Two fingers of a prosthetic hand are tied together by this part, which is also the pin for the link that moves the thumb. Z is 0 at the middle finger's outer face.

- Stack, all with 4 mm holes: middle finger z 0 to 4, gear sector to 11, spacer to 18.5, index finger to 22.5.
- Link: acts on the spacer at z 17.3, with 240 N in a full pinch and 415 N in overload.
- It goes in from the index side. A soft sleeve leaves an opening 5.9 mm wide there, and a silicone skin lies over it.
- An M3 nut, 2.4 mm high, closes the stack on the middle finger's side.
- It must be possible to hold it while the nut is tightened.
- 600 a year, under a glove that may get damp.

I take the shank as a beam held in the middles of sector and index finger, 13 mm apart, with the link 3.2 mm from one end. In overload that is 415 x 3.2 x 9.8 / 13 = 1.0 N m, or 163 MPa in a 3.97 mm shank. Quenched and tempered 42CrMo4 bears that well; nickel plating protects it.

The head lies under a silicone skin, so it is a smooth 4.8 mm ball without a recess. A 5.6 mm collar below it bears on the index finger and still fits the sleeve's opening. A small cove joins the two.

With no drive in the head, the other end gets a slot 0.5 mm wide for a screwdriver.

The full shank ends 1.3 mm inside the middle finger, and a 2.3 mm neck leads on to the M3 thread. So the nut always clamps the stack and never runs up against the shank. The whole bolt is turned from bar.

The model, in CadQuery:

```python
"""Cross bolt. Z here is 5 less than in the brief: the middle finger's outer face lies at -5, and the head is up."""

import cadquery as cq

DIGIT_T, INDEX_Z, MIDDLE_Z = 4, 13.5, -5
SLIP = 0.03
PIN_D = 4
BALL_D, BALL_Z, BALL_COLLAR, BALL_COVE = 4.8, 2.7, (5.6, 0.8), 0.6  # the cross bolt's head, over the index finger's face

RELIEF_D, RELIEF_W, BOLT_SLOT = 2.3, 1.3, (0.5, 0.8)  # a driver in the slot holds the bolt while its nut is tightened
BOLT_RELIEF, BOLT_END, BOLT_HEAD = MIDDLE_Z + RELIEF_W, MIDDLE_Z - 3.8, INDEX_Z + DIGIT_T

r, collar, neck = (PIN_D - SLIP) / 2, BALL_COLLAR[0] / 2, BOLT_HEAD + BALL_COLLAR[1]
blank = (
    cq.Workplane("XZ")
    .polyline([
        (0, BOLT_END), (1.1, BOLT_END), (1.5, BOLT_END + 0.4), (1.5, MIDDLE_Z),
        (RELIEF_D / 2, MIDDLE_Z), (RELIEF_D / 2, BOLT_RELIEF), (r - 0.3, BOLT_RELIEF),
        (r, BOLT_RELIEF + 0.3), (r, BOLT_HEAD), (collar, BOLT_HEAD), (collar, neck), (0, neck),
    ])
    .close()
    .revolve(360, (0, 0, 0), (0, 1, 0))
)

ball = cq.Workplane("XY", origin=(0, 0, BOLT_HEAD + BALL_Z)).sphere(BALL_D / 2)
slot = cq.Workplane("XY", origin=(0, 0, BOLT_END)).box(PIN_D, *BOLT_SLOT, centered=(True, True, False))

# the circle where the ball meets the collar's top
ball_foot = cq.selectors.BoxSelector(
    (-BALL_D / 2, -BALL_D / 2, neck - 0.1), (BALL_D / 2, BALL_D / 2, neck + 0.1), boundingbox=True
)
bolt = blank.union(ball).edges(ball_foot).fillet(BALL_COVE).cut(slot)

result = bolt
```
